In a hexacopter's body an upright bulkhead stands between two thin decks, in line with a leg. It feeds the loads of that leg and of one payload corner into both decks. Origin on the craft's axis, on top of the lower deck; x outward, z up.
- Upper deck: underside at z 50; M4 screws from above at x 152, 161, 170, and at 198 for a side beam.
- Leg socket under the lower deck: M5 bolts from above at x 135 and 184, heads 5 mm high. Its outer edge is at x 189. In the hardest landing the leg pushes up with 850 N at x 600.
- Payload post under the lower deck: M5 screw at x 70.7, head 2.75 mm high, pulled down with up to 550 N.
- A circuit board of 82 mm radius round the axis has its underside at z 8.8.
- The decks end at x 216.
- 400 a year, as light as the loads allow.

The leg's long lever sets the shape: 850 N × (600 − 189)/(189 − 135) puts about 6.5 kN on the inner bolt. The piece is therefore as deep as the gap between the decks, milled from 6061-T6 and 10 mm thick.

Both leg bolts run through most of its height and bear on shoulders at z 44. Their heads end at z 49, 1 mm under the upper deck. Around the inner bolt a column of 11 × 10 mm stays solid, where 6.5 kN is 75 MPa.

The nose is only 4.5 mm high, so that it passes under the circuit board; the post's screw head ends 1.5 mm below the board. At the foot of the nose's 3.2 mm fillet, 550 N × 12.1 mm gives 197 MPa, against a yield of 275.

Two pockets from one side leave a 2 mm web inside a frame. The outer one stops 12 mm below the top, which leaves room for blind M4 threads 8 mm deep.

CAD program (CadQuery, mm):

```python
"""Bulkhead. Carries a leg and a corner of the payload into both decks."""

import math
import cadquery as cq

PITCH = {2.5: 0.45, 3: 0.5, 4: 0.7, 5: 0.8, 6: 1}  # ISO coarse threads
CLEAR = {2.5: 2.7, 3: 3.4, 4: 4.5, 5: 5.5, 6: 6.6}
SOCKET_W = 50
SOCKET_THREAD_L = 8
BEAM_SCREW_R = 198
PDB_R = 82
LEG_TOP = (128, 644)  # radius, and height above the ground
LEG_SCREW_X = (7, 56)
BULKHEAD_X, BULKHEAD_T, BULKHEAD_WEB, BULKHEAD_SCREW_X = (65, 204), 10, 2, (152, 161, 170)
BULKHEAD_NOSE, BULKHEAD_SHOULDER, BULKHEAD_CHORD, BULKHEAD_CORNER_R, BULKHEAD_HEEL = 4.5, 44, 4, 3.2, (14, 34)
PAYLOAD_SQUARE = 100


def drill_depth(d, thread):
    """How deep the tap drill goes under a blind thread."""
    return thread + 3 * PITCH[d]


def tapped_hole(d, depth):
    """A blind tapped hole, down from z = 0."""
    core, floor = (d - PITCH[d]) / 2, drill_depth(d, depth)
    return (
        cq.Workplane("XZ")
        .polyline([(0, 0), (d / 2, 0), (d / 2, -depth), (core, -depth), (core, -floor), (0, -floor - core * math.tan(math.radians(20)))])
        .close()
        .revolve(360, (0, 0, 0), (0, 1, 0))
    )


POST_R, LEG_SCREW_R = PAYLOAD_SQUARE / math.sqrt(2), [LEG_TOP[0] + x for x in LEG_SCREW_X]
BULKHEAD_SLOPE = [(PDB_R + 4, 14), (LEG_SCREW_R[0] - 6, BULKHEAD_SHOULDER)]


def bulkhead_body():
    """Its nose reaches under the distribution board to a payload post; two shoulders take the leg socket's bolts, and its tail a side beam."""
    (nose, back), inner, outer, tail = BULKHEAD_X, LEG_SCREW_R[0] + 8, LEG_SCREW_R[1] - 8, BEAM_SCREW_R - 5
    hollows = [(tail, BULKHEAD_SHOULDER), (outer, BULKHEAD_SHOULDER), (inner, BULKHEAD_SHOULDER), (BULKHEAD_SLOPE[0][0], BULKHEAD_NOSE)]
    body = (
        cq.Workplane("XZ")
        .polyline([(nose, 0), (back - BULKHEAD_HEEL[0], 0), (back, BULKHEAD_HEEL[1]), (back, SOCKET_W), (tail, SOCKET_W), *hollows[:2], (outer, SOCKET_W), (inner, SOCKET_W), hollows[2],
                   *BULKHEAD_SLOPE[::-1], hollows[3], (nose, BULKHEAD_NOSE)])
        .close()
        .extrude(BULKHEAD_T / 2, both=True)
    )
    corners = [body.edges(cq.selectors.NearestToPointSelector((x, 0, z))).val() for x, z in hollows]
    return body.newObject(corners).fillet(BULKHEAD_CORNER_R)


def bulkhead_pocket(corners):
    """A pocket with rounded corners, open at the +y side and closed by the web."""
    return (
        cq.Workplane("XZ", origin=(0, BULKHEAD_T / 2, 0))
        .polyline(corners)
        .close()
        .extrude(BULKHEAD_T - BULKHEAD_WEB)
        .edges("|Y")
        .fillet(BULKHEAD_CORNER_R)
    )


(x0, z0), (x1, z1) = BULKHEAD_SLOPE
inner, outer, low, high = LEG_SCREW_R[0] + 5, LEG_SCREW_R[1] - 5, BULKHEAD_CHORD, SOCKET_W - 12

bulkhead = (
    bulkhead_body()
    .cut(bulkhead_pocket([(x0 + 2, low), (x1, low), (x1, z1 - low), (x0 + 2, z0 - 3)]))
    .cut(bulkhead_pocket([(inner, low), (outer, low), (outer, high), (inner, high)]))
    .cut(
        cq.Workplane("XY")
        .pushPoints([(x, 0) for x in (POST_R, *LEG_SCREW_R)])
        .circle(CLEAR[5] / 2)
        .extrude(SOCKET_W)
    )
)

screw_hole = tapped_hole(4, SOCKET_THREAD_L)
for x in (*BULKHEAD_SCREW_X, BEAM_SCREW_R):
    bulkhead = bulkhead.cut(screw_hole.translate((x, 0, SOCKET_W)))

result = bulkhead
```
